- Half of a mecanum wheel's hub. Two equal halves meet at the wheel's middle plane and hold nine free rollers.
- Datum: that plane and the axle; z outward.
- Pins, 1.5 x 26.2 mm: middles at radius 19.6 and z 0, 40° apart, square to the radius, 45° to the axle, right-handed.
- Rollers: 22.6 mm long; radius 4.4 in the middle, 3.05 near the ends. They touch the floor at radius 24.
- Coupler: pilot of radius 9.4 and three keys 2.4 mm wide out to radius 10.6, through both halves. Its disc, radius 11.3, ends 1.5 mm from the middle plane.
- Wheel centre: a ring of radius 11.5 that presses toward the disc from z 1.5.
- Room: z up to 15.
- Loads: 23 N on one roller; 70 mN m from the motor.
- 12,000 a year; no slides in the mould.

Holes for slanted pins would need nine slides. Here each pin lies in a pocket that is open toward the middle plane, and so is the room round each roller. Everything draws along the axle, and the second half closes the pockets. ABS in a two-plate mould does it.

Nine lobes stand out from a domed flange and carry the pin ends. They reach radius 23, about 1 mm inside the rolling circle, so the floor meets only rollers. Roller room is some 0.4 mm all round, with 0.25 mm at each end.

The pockets are 1.44 mm wide for the 1.5 mm pin. A pin stays where it is pushed during assembly, and a flared mouth leads its free end into the other half. With 23 N near one end of a roller, that end of the pin takes some 21 N. It presses inward, on the flared side, where only 1.05 mm of its 1.5 mm is backed: about 1.2 x 1.05 mm, some 17 MPa. ABS yields at about 40 MPa.

The web is 1.5 mm thick with a 19 mm hole and three 2.6 mm keyways for the coupler. The bore beyond it, radius 11.6, takes the wheel centre.

The model, in build123d:

```python
"""Hub half right."""

import functools
import math
from build123d import *

WHEEL_R = 24
WHEEL_HALF = 12.5  # half the wheel's width
ROLLERS = 9
ROLLER_SLANT = 45
ROLLER_R = 4.4
ROLLER_CIRCLE = WHEEL_R - ROLLER_R
CORE_L = 22.6
PIN_D = 1.5
PIN_L = 26.2
PIN_CHAMFER = 0.35
PIN_GRIP = 0.06  # a pocket is so much narrower than its pin: the pin stays where it is put, and the nine pins keep the halves together
POCKET_FLARE = 0.5  # leads the pin's free end in as the wheel is closed
PIN_END_PLAY = 0.3  # less than the roller's, so the pin stops the hub halves before they pinch it
ROLLER_END_PLAY = 0.5
FIT = 0.2  # the play of moulded pockets, pilots and keys
DRUM_R = 14
BORE_R = 11.6
WEB_R = 9.5  # the inner web that coupler and centre clamp
WEB_T = 1.5
KEYS = 3
KEY_W = 2.4
KEY_R = 10.6
MOUTH = (11.8, 10.4)  # radius and height at which the bore opens into its cone
CROWN = (13.3, 14.3)  # the flat ring at the hub's full width
FLANGE_BOW = (17, 10.9)  # a point of the domed flange
FLANGE_R = 18.7
FLANGE_UNDER = 8
LOBE_Z = 8.4  # the lobes' widest line
LOBE_FACE = (CORE_L + ROLLER_END_PLAY) / 2
CROWN_EDGE = 0.8
LOBE = [(15, 16.5, 21.3, 1.2, 0.55), (18, 14.8, 22.5, 2.6, 0.27), (22, 13.8, 23.0, 3.4, 0.12), (27, 13.6, 23.0, 3.5, 0.12),
        (32, 14.0, 22.4, 3.0, 0.2), (38, 14.6, 21.2, 2.2, 0.34), (45, 15.2, 20.1, 1.6, 0.5), (57, 16.0, 19.1, 0.9, 0.7)]
BLEND_SINK = 0.1  # a lobe's blend ends so far under the dome
CRADLE = [(-2, 4.85), (5, 4.55), (LOBE_FACE, 3.45)]  # room round a roller: along its axis, radius
LEAD_IN = 0.3
DRAFT = 1


def lean(height):
    """What the draft takes off over a height."""
    return height * math.tan(math.radians(DRAFT))


def roller_plane(hand=1):
    """The first roller's middle, with z along its axis."""
    slant = math.radians(ROLLER_SLANT)
    return Plane((ROLLER_CIRCLE, 0, 0), x_dir=(1, 0, 0), z_dir=(0, hand * math.sin(slant), math.cos(slant)))


@functools.cache
def hub_body():
    """Drum, domed flange and lobes of a right-hand half, before the rollers' room is cut."""
    dome = Edge.make_three_point_arc((CROWN[1], WHEEL_HALF), FLANGE_BOW, (FLANGE_R, LOBE_Z))
    with BuildPart() as lobe:
        for angle, inner, outer, half, share in LOBE:
            with BuildSketch(Plane.XZ.rotated((0, 0, angle))):
                with BuildLine():
                    bulb = EllipticalCenterArc(((inner + outer) / 2, LOBE_Z), (outer - inner) / 2, half, start_angle=180, arc_size=230)
                    root = dome @ share + (dome % share).rotate(Axis.Z, -90) * BLEND_SINK
                    Spline(bulb @ 1, root, tangents=(bulb % 1, -(dome % share).rotate(Axis.Z, 8)))
                    Line(root, bulb @ 0)
                make_face()
        loft()
    with BuildPart() as body:
        with BuildSketch(Plane.XZ) as section:
            with BuildLine():
                Polyline((FLANGE_R, LOBE_Z), (FLANGE_R - 0.2, FLANGE_UNDER), (DRUM_R + lean(FLANGE_UNDER), FLANGE_UNDER), (DRUM_R, 0), (WEB_R, 0),
                         (WEB_R, WEB_T - LEAD_IN), (WEB_R + LEAD_IN, WEB_T), (BORE_R, WEB_T), MOUTH, (CROWN[0], WHEEL_HALF), (CROWN[1], WHEEL_HALF))
                add(dome)
            make_face()
            fillet(section.vertices().group_by(Axis.Y)[-1], CROWN_EDGE)
        revolve(axis=Axis.Z)
        with PolarLocations(0, ROLLERS):
            add(lobe.part)
        with PolarLocations(KEY_R - 0.9, KEYS):  # keyways for the coupler
            Box(1.8 + 2 * FIT, KEY_W + FIT, 2 * WEB_T + 1, mode=Mode.SUBTRACT)
    return body.part


@functools.cache
def hub_cradle():
    """One roller's room and its pin's pocket. Both open toward the middle plane, so the two halves shut the pin in."""
    tip, half = (PIN_L + PIN_END_PLAY) / 2, (PIN_D - PIN_GRIP) / 2
    run, end_wall = tip - LOBE_FACE + 0.5, (tip + (PIN_D - PIN_CHAMFER) / 2) * math.sin(math.radians(ROLLER_SLANT))
    with BuildPart() as pocket:
        with BuildSketch(roller_plane().offset(tip)):  # a round seat, flanks that grip, and a flared mouth
            with BuildLine():
                seat = CenterArc((0, -PIN_GRIP / 2), half, 180, 180)
                Polyline(seat @ 1, (half, 2 * run), (-half - POCKET_FLARE, 2 * run), (-half - POCKET_FLARE, 2 * half), (-half, LEAD_IN), seat @ 0)
            make_face()
        extrude(amount=-run, dir=roller_plane().z_dir)
        with BuildSketch():  # the end wall runs along the axle
            with Locations((ROLLER_CIRCLE + half + FIT / 2, end_wall)):
                RectangleRounded(2 * PIN_D, 2 * run, half + FIT, align=(Align.MAX, Align.MAX))
        extrude(amount=WHEEL_HALF, mode=Mode.INTERSECT)
    with BuildPart() as cradle:
        for along, radius in CRADLE:
            with BuildSketch(roller_plane().offset(along)):
                with Locations((0, 3)):
                    SlotCenterToCenter(6, 2 * radius, rotation=90)
        loft()
        add(pocket.part)
    return cradle.part


@functools.cache
def make_hub_half_right():
    with BuildPart() as half:
        add(hub_body())
        with PolarLocations(0, ROLLERS):
            add(hub_cradle(), mode=Mode.SUBTRACT)
    return half.part


result = make_hub_half_right()
```
